- White ring between a serving robot's base and its two side pillars. A basin under the trays lies in it like a saddle.
- Datum: the robot's upright axis; heights above the floor.
- Below: base shells, radius 250 mm, top edge at 304.4 mm, with foam squeezed to 0.6 mm between.
- Above, at the sides: pillar shells, radius 248.5 mm, from 467.6 mm.
- Basin's rim, either side of the middle: height 335 mm at 0, 353 at 165, 399 at 195, 467 at 211 mm. The seam of 0.6 mm is sealed later.
- Steel deck: top at 300 mm, 4 mm thick, M4 threads at radius 231 mm, 21° either side of straight ahead and straight behind. Screwdrivers reach it only from above.
- Carries no load but wiping and knocks.
- 2,400 a year.

The rim leaves an odd ring: 162 mm high at the sides but only 29 mm at front and rear. I mould it in ABS in one piece, so no joint shows, and paint it white.

Filling decides the wall. From one gate at the rear the plastic runs half the circumference, 785 mm, partly through the narrow front strip. At 3 mm that is 262 times the wall, more than ABS comfortably fills; at 4.4 mm it is 178.

The outside narrows from radius 250 to 248.5 mm. This meets both neighbours and is also the draft by which the mould lifts off upward.

Four hollow legs stand on the deck, 5 mm below the ring's lower edge, so the legs and not the foam set the height. Each has a 3 mm floor with a 4.5 mm hole, and an 8.6 mm well that passes an M4 button head and its driver from above. A short arm ties each leg to the wall below the basin's rim.

The model, in build123d:

```python
"""Waist."""

import math
from build123d import *

WALL = 3
SEAM = 0.6  # gap between two shells
DRAFT = 0.6
CLEAR = {3: 3.4, 4: 4.5, 5: 5.5, 6: 6.6, 8: 9}  # ISO 273 medium
BASE_R = 250
BAND_Z = 305
WAIST_Z = 467
TAB_R = 231
WAIST_LEG_ANGLES = (21,)
WAIST_WALL, WAIST_ARM_Z = 4.4, 328  # the ring fills from one gate
PILLAR_R = 248.5
LINER_X = 190
RIM_X = 216
RIM_FLARE = 5
BEVEL = 34
BASIN = [
    ((0, 366), (0, 335), 44, 0.4),
    ((35, 366), (36, 335), 44, 0.4),
    ((68, 366), (71, 335), 44, 0.4),
    ((98, 367), (106, 336), 44, 0.4),
    ((125, 371), (138, 341), 44, 0.45),
    ((148, 380), (165, 353), 42, 0.5),
    ((166, 393), (183, 374), 39, 0.5),
    ((179, 410), (195, 399), 37, 0.4),
    ((186.5, 429), (203, 424), 35, 0.25),
    ((189.5, 448), (208, 446), 34, 0.1),
    ((LINER_X, WAIST_Z), (RIM_X - RIM_FLARE, WAIST_Z), BEVEL, 0),
]
UPPER_Z = 296
DECK_T = 4
UPPER_TOP = UPPER_Z + DECK_T
SIDES = (1, -1)  # left, right


def tan(degrees):
    return math.tan(math.radians(degrees))


def across(points):
    """A line of points on the left side, continued from its mirror image."""
    return [(-x, y) for x, y in reversed(points) if x] + list(points)


def pin(place, d, length, draft=DRAFT):
    """A drafted pin or boss along z of a place; it has the diameter d there and widens from it."""
    return place * Solid.make_cone(d / 2, d / 2 + length * tan(draft), length)


def inside(points, inset, stretch=1):
    """An open polygon moved to its left by inset; its ends keep their second coordinate."""
    ways = [(Vector(b) - Vector(a)).normalized() for a, b in zip(points, points[1:])]
    normals = [Vector(-way.Y, way.X) for way in ways]
    moves = [Vector(1 / normals[0].X, 0), *((a + b) / (1 + a.dot(b)) for a, b in zip(normals, normals[1:])), Vector(1 / normals[-1].X, 0)]
    return [(u + inset * move.X, v + inset * move.Y * stretch) for (u, v), move in zip(points, moves)]


def waist_radius(z):
    return BASE_R + (PILLAR_R - BASE_R) * (z - BAND_Z) / (WAIST_Z - BAND_Z)


def waist_body(inset):
    low, high = BAND_Z - inset, WAIST_Z + inset
    return Pos(0, 0, low) * Solid.make_cone(waist_radius(low) - inset, waist_radius(high) - inset, high - low)


def bay_opening(gap):
    """The U through the waist, in which the basin lies."""
    rim = across([row[1] for row in BASIN])
    line = inside(rim, -gap)
    with BuildPart() as opening:
        with BuildSketch(Plane.XZ):
            with BuildLine():
                Spline(*line)
                Polyline(line[-1], (line[-1][0] + 20, WAIST_Z + 150), (line[0][0] - 20, WAIST_Z + 150), line[0])
            make_face()
        extrude(amount=2 * BASE_R, both=True)
    return opening.part


WAIST_LEGS = [Rot(0, 0, turn + side * angle) * Pos(0, -TAB_R, UPPER_TOP) for turn in (0, 180) for side in SIDES for angle in WAIST_LEG_ANGLES]

height = WAIST_ARM_Z + WALL - UPPER_TOP
with BuildPart() as waist:
    add(waist_body(0))
    add(waist_body(WAIST_WALL), mode=Mode.SUBTRACT)
    add(bay_opening(SEAM), mode=Mode.SUBTRACT)
    with BuildSketch(*[leg * Pos(0, 0, height - WALL) for leg in WAIST_LEGS]):  # legs to the upper deck
        Circle(8)
        Rectangle(16, BASE_R - TAB_R - 2.6, align=(Align.CENTER, Align.MAX))
    extrude(amount=WALL)
    add([pin(leg, 13, height - 1) for leg in WAIST_LEGS])
    add([pin(leg * Pos(0, 0, WALL), 8.6, height) for leg in WAIST_LEGS], mode=Mode.SUBTRACT)
    with Locations(WAIST_LEGS):
        Cylinder(CLEAR[4] / 2, 3 * WALL, mode=Mode.SUBTRACT)

result = waist.part
```
